A robot's hollow link arm has a round opening at the shoulder. The fitters tighten the joint's screws through it, and later the cable trunk enters there. We need the cover for it.
- Datum: the shoulder axis, at the centre of the opening.
- Opening 252 across, in a flat machined collar 294 across.
- Six M6 threads in the collar on a 272 circle, the first at 30°.
- The trunk passes on the axis through a split M63 × 1.5 gland: thread 14 long, 72 across flats, with a lock nut 8 thick behind the cover.
- The trunk is already laid when the cover goes on. Plugs up to 46 across must pass the gland's hole.
- The trunk pulls with up to 100 N.
- Hosed hall; 400 a year.

The gland sets the thickness. Its thread is 14 long and the nut takes 8, so at most 6 is left for the cover. A 3 mm sheet leaves thread to spare and is stiff enough: pulled with 100 N on the axis it gives about 2.5 × 100 × 136² / (16π × 173,000) = 0.5 mm, even if its edge is free to tilt.

The disc is 292 across, just inside the collar's machined face, with six 6.6 holes for the M6 screws. The central hole is 63.5. It clears the gland's thread and lets the plugs through one by one, after which the split gland closes round the trunk.

5052 aluminium takes paint well and doesn't rust where the gland scratches it. Everything is in one flat outline, so the laser finishes the part before painting.

The model, in build123d:

```python
"""Shoulder cover."""

import math
from typing import NamedTuple
from build123d import *

FORE, AFT, LEFT, RIGHT, UP, DOWN = (1, 0, 0), (-1, 0, 0), (0, 1, 0), (0, -1, 0), (0, 0, 1), (0, 0, -1)
PITCH = {3: 0.5, 4: 0.7, 5: 0.8, 6: 1, 8: 1.25, 10: 1.5, 12: 1.75, 16: 2, 20: 2.5, 24: 3}  # ISO 261 coarse threads
CLEAR = {3: 3.4, 4: 4.5, 5: 5.5, 6: 6.6, 8: 9, 10: 11, 12: 13.5, 16: 17.5, 20: 22, 24: 25}  # ISO 273 clearance holes


def facing(origin, way, across=None):
    """A plane through origin that looks along way."""
    return Plane(origin, x_dir=across or (LEFT if way[0] else FORE), z_dir=way)


def polar(radius, angle):
    return radius * math.cos(math.radians(angle)), radius * math.sin(math.radians(angle))


def circle_of(d, count, start=0.0):
    return [polar(d / 2, start + 360 * k / count) for k in range(count)]


class Holes(NamedTuple):
    """Like holes in one face; the face looks out of the metal."""
    face: Plane
    spots: list
    d: float
    depth: float
    tap: float = 0
    tap_depth: float = 0
    pitch: float = 0
    reamed: bool = False


def tapped(face, spots, size, depth, pitch=0):
    """Tapped holes, drilled three pitches deeper than the thread."""
    pitch = pitch or PITCH[size]
    return Holes(face, spots, round(size - pitch + 0.01, 1), depth + 3 * pitch, size, depth, pitch)


CENTRE = [(0, 0)]
A2_OUT, A2_UP = 350, 675
LINK_L = 1350
LINK_Y2, LINK_Y3 = -130, -230  # the link arm's two flange faces
LINK_A2, LINK_A3 = facing((0, LINK_Y2, 0), LEFT), facing((LINK_L, LINK_Y3, 0), LEFT)
LIMITS = {"A1": (-185, 185), "A2": (-140, -5), "A3": (0, 155), "A4": (-350, 350), "A5": (-120, 120), "A6": (-350, 350)}


class Reducer(NamedTuple):
    """z runs from the input side, 0, to the output face, length."""
    flange_d: float
    pilot: float
    length: float
    flange_at: float
    flange_t: float
    case_spots: list
    case_screw: int
    carrier_d: float
    out_spots: list
    out_screw: int
    through: bool  # the output screws pass through the carrier, from the input side
    shaft_d: float
    bore: int
    hub: float
    way: float  # clear bore of a hollow carrier
    ratio: int
    rated: int
    kg: float


REDUCER = {
    "A1": Reducer(480, 410, 170, 25, 30, circle_of(445, 24, 7.5), 12, 340, circle_of(290, 18), 16, False, 130, 104, 7, 100.2, 67, 4900, 110),
    "A2": Reducer(395, 330, 170, 70, 30, circle_of(364, 16, 11.25), 16, 270, circle_of(220, 18), 16, False, 60, 32, 33, 0, 241, 7000, 95),
    "A3": Reducer(325, 270, 135, 60, 25, circle_of(298, 16, 11.25), 12, 220, circle_of(176, 12), 16, False, 56, 32, 0, 0, 221, 4900, 52),
    "A4": Reducer(250, 190, 76, 42, 20, [polar(114, side + a) for side in (90, 270) for a in range(-50, 51, 20)], 8, 156, circle_of(120, 12, 15), 10, True, 62, 45, 0, 56, 119, 1200, 15),
    "A5": Reducer(190, 160, 74, 11, 16, circle_of(175, 12, 15), 8, 130, [polar(53, side + a) for side in (90, 270) for a in range(-55, 56, 22)], 10, True, 36, 0, 7, 0, 119, 1000, 9),
    "A6": Reducer(190, 160, 74, 42, 16, circle_of(175, 12, 15), 8, 130, circle_of(104, 12, 15), 10, False, 36, 20, 24, 0, 89, 800, 9),
}


class Stop(NamedTuple):
    """A block under a reducer's case screws, with a buffer at each end; a lug cast on the link arm runs between the buffers."""
    radius: float  # of the buffers' middles
    wide: float  # each buffer along the radius
    high: float  # and along the axis
    middle: float  # the lug's angle at half travel; the block lies opposite
    half: float  # half the angle that the block fills
    waist: float
    lug: float  # how far out the lug ends
    screws: int
    grip: float


STOP = {"A2": Stop(210, 40, 60, 78.75, 73.5, 204, 242, 7, 25), "A3": Stop(190, 60, 40, 270, 62.5, 170, 224, 6, 20)}
STOP_LUG = {axis: Plane(face.location * Rot(0, 0, abs(sum(LIMITS[axis])) / 2 - STOP[axis].middle)) for axis, face in zip(STOP, (LINK_A2, LINK_A3))}
ZERO = {"A1": 0, "A2": -90, "A3": 90, "A4": 0, "A5": 0, "A6": 0}
HOLDER_T = 6
HOLDER_SCREWS = [(0, 0), (22, 0)]
HOLDER_REACH = 82
HOLDER = {  # the pads of the holders that reach across a joint: on the column, the link arm's lug, the fork and the hand
    "A1": facing((*polar(494, 140), 334), (*polar(1, 140), 0), DOWN),
    "A3": Plane(STOP_LUG["A3"].location * facing((STOP["A3"].lug, 0, 10), FORE, UP).location),
    "A4": facing((-288, 0, -136), DOWN, AFT),
    "A6": facing((166, -120, 0), RIGHT, FORE),
}
A2_GAUGE_WAY = Vector(1, 0, 0).rotate(Axis.Y, ZERO["A2"] - sum(LIMITS["A2"]) / 2 - STOP["A2"].middle)
GAUGE = {  # where each cartridge stands: A2's in the column's barrel, A5's under the A6 belt cover
    **{axis: Plane(pad.location * Pos(HOLDER_REACH, 0, HOLDER_T)) for axis, pad in HOLDER.items()},
    "A2": facing(Vector(A2_OUT, -100, A2_UP) + A2_GAUGE_WAY * 260, tuple(A2_GAUGE_WAY)),
    "A5": facing((80, -85, 0), RIGHT),
}


def notch(axis, below, link=Pos()):
    """The notch so far below a cartridge; link: where its link stands at ZERO, seen from the cartridge's."""
    return Holes(Plane(link.inverse() * GAUGE[axis].offset(1 - below).location), CENTRE, 6, 2.5)


TRUNNION = (-530, -205, 610)  # the balancer swings about Y here
PIVOT_D = 25
LINK_FLANGE_T = 30
LINK_PAD = 15
LINK_COVERS = (facing((0, -296, 0), RIGHT), 292), (facing((LINK_L, -350, 0), RIGHT), 246)  # seat and diameter of the two round covers
COVER_T, COVER_RIM = 3, 20
LUG_OUT = 300
LINK_PORT = facing((850, -262, 0), LEFT)
PORT_D = 124
LINK_VENTS = [(x, z) for x in (440, 1040) for z in (-60, 60)]
HUB_BOSSES = [facing((-10, y, -256), DOWN) for y in (-305, -222)]
LINK_BOLT_FACES = [facing((x, y - LINK_FLANGE_T, 0), RIGHT) for x, y in ((0, LINK_Y2 - LINK_PAD), (LINK_L, LINK_Y3))]
LINK_HOLES = {
    "vents": Holes(facing((0, -476, 0), RIGHT), LINK_VENTS, 9, 55),  # they also clamp the casting
    "inner vents": Holes(facing((0, -236, 0), LEFT), LINK_VENTS, 9, 50),
    "A2": Holes(LINK_BOLT_FACES[0], REDUCER["A2"].out_spots, CLEAR[16], LINK_FLANGE_T + LINK_PAD),
    "A3": Holes(LINK_BOLT_FACES[1], REDUCER["A3"].out_spots, CLEAR[16], LINK_FLANGE_T),
    "A2 cover": tapped(LINK_COVERS[0][0], circle_of(LINK_COVERS[0][1] - COVER_RIM, 6, 30), 6, 11),
    "A3 cover": tapped(LINK_COVERS[1][0], circle_of(LINK_COVERS[1][1] - COVER_RIM, 6, 30), 6, 11),
    "port": tapped(LINK_PORT, circle_of(PORT_D - COVER_RIM, 4, 45), 6, 11),
    "lug": Holes(facing((0, TRUNNION[1] - 30, LUG_OUT), RIGHT), CENTRE, PIVOT_D, 62, reamed=True),
    **{f"lock {k}": tapped(face, CENTRE, 10, 15) for k, face in enumerate(HUB_BOSSES)},
    "holder": tapped(HOLDER["A3"], HOLDER_SCREWS, 6, 16),
    "notch": notch("A2", 18, Pos(A2_OUT, 0, A2_UP) * Rot(0, ZERO["A2"], 0)),
}


def outline(points, plane=Plane.XY):
    """A sketch through corners (x, y), or (x, y, radius) where the corner is rounded; a negative radius is a bevel."""
    turn = sum(a[0] * b[1] - b[0] * a[1] for a, b in zip(points, [*points[1:], points[0]]))
    with BuildSketch(plane) as shape:
        Polygon(*[p[:2] for p in points[::1 if turn > 0 else -1]], align=None)
        for x, y, radius in (p for p in points if len(p) == 3):
            (fillet if radius > 0 else chamfer)(shape.vertices().sort_by_distance((x, y, 0))[0], abs(radius))
    return shape.sketch


def discs(d, plane=Plane.XY, spots=CENTRE, bore=0):
    with BuildSketch(plane) as shape:
        with Locations(*spots):
            Circle(d / 2)
            if bore:
                Circle(bore / 2, mode=Mode.SUBTRACT)
    return shape.sketch


def spin(profile, plane=Plane.XY, mode=Mode.ADD):
    """Revolves corners (radius, z) about the plane's normal."""
    revolve(outline(profile, Plane(plane.origin, plane.x_dir, -plane.y_dir)), Axis(plane.origin, plane.z_dir), mode=mode)


def drill(*groups):
    for h in groups:
        r = h.d / 2
        mouth = [(h.tap / 2, 0), (h.tap / 2, -h.tap_depth), (r, -h.tap_depth)] if h.tap else [(r, 0)]
        with BuildPart(mode=Mode.PRIVATE) as hole:
            spin([(0, 0), *mouth, (r, -h.depth), (0, -h.depth - 0.6 * r)])
        add([h.face.location * Pos(*spot) * hole.part for spot in h.spots], mode=Mode.SUBTRACT)


def cover_blank(d, holes, gland):
    with BuildSketch() as blank:
        add(discs(d, bore=63.5 * gland))
        add(discs(CLEAR[6], spots=LINK_HOLES[holes].spots), mode=Mode.SUBTRACT)
    return blank.sketch


def plate_of(blank, thickness, *holes):
    with BuildPart() as plate:
        extrude(blank, thickness)
        drill(*holes)
    return plate.part


result = plate_of(cover_blank(LINK_COVERS[0][1], 'A2 cover', True), COVER_T)
```
